Parallel links carry the brushes and the pick-up nozzle of a street sweeper, and each link has two of these side members. Each member joins two parallel 20 mm pins, 380 mm apart, and turns on both in flanged bushes of 23 mm outside diameter, with 10 mm of body and a 1.5 mm flange of 30 mm. At one pin a spacer tube of 32 mm outside diameter is welded against its inner face. Between the end of that tube and the neighbouring bracket there is 12 mm for member and flange together. It pushes or pulls with up to 5 kN, outdoors in grit and spray. A year's need is 2,400.

Twelve millimetres of room less a 1.5 mm flange leaves 10 mm of plate and 0.5 mm of running clearance. That thickness also supports the whole body of the bush.

The outline is a plain bar, 424 × 44 mm with rounded ends, laser-cut from S355, which welds well to the tube. Beside each 23 mm hole 10.5 mm of metal remains on either side, so the weakest section is 21 × 10 mm. At 5 kN it carries 24 MPa. As a strut, 380 mm long and 10 mm thick, it would buckle only near 53 kN.

Both holes are reamed to H7 for the pressed bushes, since a laser-cut wall is too rough and tapered to hold them. They are cut to 22.5 mm and reamed to 23 mm only once the tube is welded on, because the weld runs 4.5 mm from the bore and would pull a finished hole out of tolerance. The plate is symmetrical, so one piece serves left and right, and either end can take the tube.

CAD program (build123d, mm):

```python
"""Link plate."""

import math
from functools import cache
from build123d import *

X, Y, Z = Vector(1, 0, 0), Vector(0, 1, 0), Vector(0, 0, 1)


def facing(point, way):
    """A place at the point whose z axis looks that way."""
    way = Vector(way).normalized()
    across = Y if abs(way.X) > 0.9 else X
    return Location(Plane(point, x_dir=across - way * across.dot(way), z_dir=way))


def spots(way, xs, ys, zs):
    """A grid of places that all look one way: where screws bear, or holes begin."""
    row = lambda v: v if isinstance(v, (tuple, list)) else (v,)
    return [facing((x, y, z), way) for x in row(xs) for y in row(ys) for z in row(zs)]


def sunk(places, depth):
    return [at * Pos(0, 0, -depth) for at in places]


def pm(size):
    return (size, -size)


LINK = 380
LINK_T = 10
LINK_R = 22
CUT = Mode.SUBTRACT
FLOOR = (Align.CENTER, Align.CENTER, Align.MIN)


def top_at(z):
    return Plane.XY.offset(z)


def trace(plane, corners, closed=False):
    """Lines through corners (u, v), or (u, v, radius) where they are rounded."""
    points, runs = [Vector(c[0], c[1]) for c in corners], []
    for k, (corner, p) in enumerate(zip(corners, points)):
        back, on = (points[k - 1] - p).normalized(), (points[(k + 1) % len(points)] - p).normalized()
        radius, half = corner[2] if len(corner) > 2 else 0, math.acos(max(-1, min(1, back.dot(on)))) / 2
        reach = radius and radius / math.tan(half)
        runs.append([p + back * reach, p + (back + on).normalized() * (radius / math.sin(half) - radius), p + on * reach] if radius else [p])
    edges = []
    for run, following in zip(runs, runs[1:] + runs[:closed]):
        if len(run) == 3:
            edges.append(Edge.make_three_point_arc(*run))
        if (following[0] - run[-1]).length > 1e-5:
            edges.append(Edge.make_line(run[-1], following[0]))
    return plane * Wire(edges)


def outline(plane, corners):
    return plane * Face(trace(Plane.XY, corners, True))


def rect(u0, u1, v0, v1, radius=0):
    return [(u0, v0, radius), (u1, v0, radius), (u1, v1, radius), (u0, v1, radius)]


def slab(plane, thickness, corners, mode=Mode.ADD):
    """Extrudes an outline from its plane."""
    extrude(outline(plane, corners), amount=thickness, dir=plane.z_dir, mode=mode)


def block(xs, ys, zs, radius=0, mode=Mode.ADD):
    """A box between two x, two y and two z, with rounded upright edges."""
    slab(top_at(min(zs)), max(zs) - min(zs), rect(*xs, *ys, radius), mode)


def rod(places, diameter, length, mode=Mode.ADD):
    """Cylinders that stand on the places."""
    with Locations(*places):
        Cylinder(diameter / 2, length, align=FLOOR, mode=mode)


def through(places, diameter, reach=30):
    """Holes that go both ways from the places."""
    rod(sunk(places, reach), diameter, 2 * reach, CUT)


@cache
def make_link_plate():
    with BuildPart() as plate:
        block((-LINK_R, LINK + LINK_R), pm(LINK_R), pm(LINK_T / 2), LINK_R - 0.5)
        through(spots(Z, (0, LINK), 0, 0), 23)
    return plate.part


result = make_link_plate()
```
